Turned by a motor through a sliding coupling, this cam bends a flexible bearing oval inside a strain wave gear. Heights are from that bearing's motor-side face, positive toward the output.

- Flexible bearing: 21 mm bore, 5 mm wide, inner ring 0.8 mm thick. It must be bent out 0.42 mm in radius on one axis and in 0.42 mm on the other. About 20 N pushes it toward the output.
- Support bearing: 15 mm bore, from −5.3 to −1.3 mm; inner ring face to 16.8 mm.
- Coupling: 12 mm diameter, from −5 to +3 mm. On top it has a driving lug 2.97 mm wide, 11.6 mm long and 1.6 mm high. It needs 0.3 mm of room all round and above.
- A 5 mm motor shaft passes right through.
- The fitter must see the long axis from the motor side.
- Torque 0.4 N m; up to 3,000 rpm; 1,500 a year.

Both bearings have rings too thin for a press fit, so the cam gives each 0.02 mm for retaining compound: an oval of 20.98 mm mean diameter and a 14.98 mm journal. The oval measures 21.82 by 20.14 mm, which is the 0.42 mm wave.

C45 bar is turned for journal and bores; oval and slot are milled while a stub still holds the blank. The cam is blackened at the end.

The thrust points toward the output, so a 23 mm lip, 1 mm thick, stands on that side of the flexible bearing. A 16.4 mm shoulder locates the support bearing by its inner ring alone.

The coupling sits inside, which saves length. Its bore is 12.6 mm and leaves a 1.2 mm wall in the journal. The lug's slot, 3 by 12.2 mm and 1.8 mm deep, leaves 0.9 mm of metal above it. It lies on the long axis and so shows it to the fitter. The shaft has a 5.6 mm hole.

The model, in build123d:

```python
"""Wave cam."""

from build123d import *

LEAD = 0.3  # lead-in of seats and pilots
PLAY = 0.02  # of a pilot in its bore, and of a bonded seat
MOTOR_SHAFT_D = 5
PLATE_H = 4
PLATE_BOSS_H = 1
ADAPTER_H = 11.5
SPIGOT_H = 3.5
COVER_H = 2
WAVE = 0.42
CUP_INSET = 0.5
FLEX_BORE = 21
FLEX_W = 5
CAM_D = FLEX_BORE - PLAY  # mean diameter of the oval
CAM_LIP_D, CAM_LIP_H = 23, 1
CAM_SHOULDER_D = 16.4
COUPLING_D, COUPLING_L, COUPLING_DISC_H = 12, 6.5, 1.5
COUPLING_LIFT, FLOAT = 0.5, 0.3  # room under the hub; room round the coupling and above its disc
CAM_BORE, SHAFT_HOLE_D = COUPLING_D + 2 * FLOAT, MOTOR_SHAFT_D + 2 * FLOAT
SLOT_W, SLOT_L, SLOT_DEPTH = 3, 12.2, 1.8
INPUT_BORE, INPUT_D, INPUT_W, *_ = INPUT_BEARING = 15, 21, 4, 16.8, 19.2  # 6702
CAM_JOURNAL_D = INPUT_BORE - PLAY
COVER_LIP_H = 0.8
HOUSING_Z = ADAPTER_H
CAM_Z = CUP_Z = HOUSING_Z - SPIGOT_H + COVER_H + CUP_INSET
COVER_Z = CAM_Z - CUP_INSET - COVER_LIP_H
PLATE_TOP = PLATE_H + PLATE_BOSS_H
COUPLING_Z = PLATE_TOP + COUPLING_LIFT
COUPLING_DISC_Z = COUPLING_Z + COUPLING_L
CAM_TOP = FLEX_W + CAM_LIP_H
CAM_SHOULDER_H = CAM_Z - COVER_Z
CAM_END = -CAM_SHOULDER_H - INPUT_W
CAM_FLOOR = COUPLING_DISC_Z + COUPLING_DISC_H + FLOAT - CAM_Z
UP = (Align.CENTER, Align.CENTER, Align.MIN)


def half_section(*corners):
    """The sketch of a turned piece, from (diameter, z) corners."""
    with BuildSketch(Plane.XZ) as sketch:
        with BuildLine():
            Polyline([(d / 2, z) for d, z in corners], close=True)
        make_face()
    return sketch.sketch


def rims(part, *corners):
    """The round edges about the axis at these (diameter, z) corners."""
    return [e for e in part.edges().filter_by(GeomType.CIRCLE) for d, z in corners
            if abs(e.radius - d / 2) < 1e-4 and (e.arc_center - Vector(0, 0, z)).length < 1e-4]


def oval(d):
    """A ring of diameter d as the cam bends it, long axis along x."""
    with BuildSketch() as sketch:
        Ellipse(d / 2 + WAVE, d / 2 - WAVE)
    return sketch.sketch


with BuildPart() as cam:
    extrude(oval(CAM_D), FLEX_W)
    chamfer(cam.edges().sort_by(Axis.Z)[0], LEAD)
    # The lip takes the flexible bearing's thrust toward the output
    with Locations((0, 0, FLEX_W)):
        Cylinder(CAM_LIP_D / 2, CAM_LIP_H, align=UP)
    revolve(half_section((0, 0), (CAM_SHOULDER_D, 0), (CAM_SHOULDER_D, -CAM_SHOULDER_H), (CAM_JOURNAL_D, -CAM_SHOULDER_H),
                         (CAM_JOURNAL_D, CAM_END), (0, CAM_END)), Axis.Z)
    # Room for the coupling; the motor shaft passes without touching
    with Locations((0, 0, CAM_END)):
        Hole(CAM_BORE / 2, CAM_FLOOR - CAM_END)
    Hole(SHAFT_HOLE_D / 2)
    chamfer(rims(cam, (CAM_BORE, CAM_END), (CAM_JOURNAL_D, CAM_END), (CAM_LIP_D, CAM_TOP)), LEAD)
    # The coupling's slot lies on the long axis, and clocks the cam while the gear is put together
    with BuildSketch(Plane.XY.offset(CAM_FLOOR)):
        SlotOverall(SLOT_L, SLOT_W)
    extrude(amount=SLOT_DEPTH, mode=Mode.SUBTRACT)

result = cam.part
```
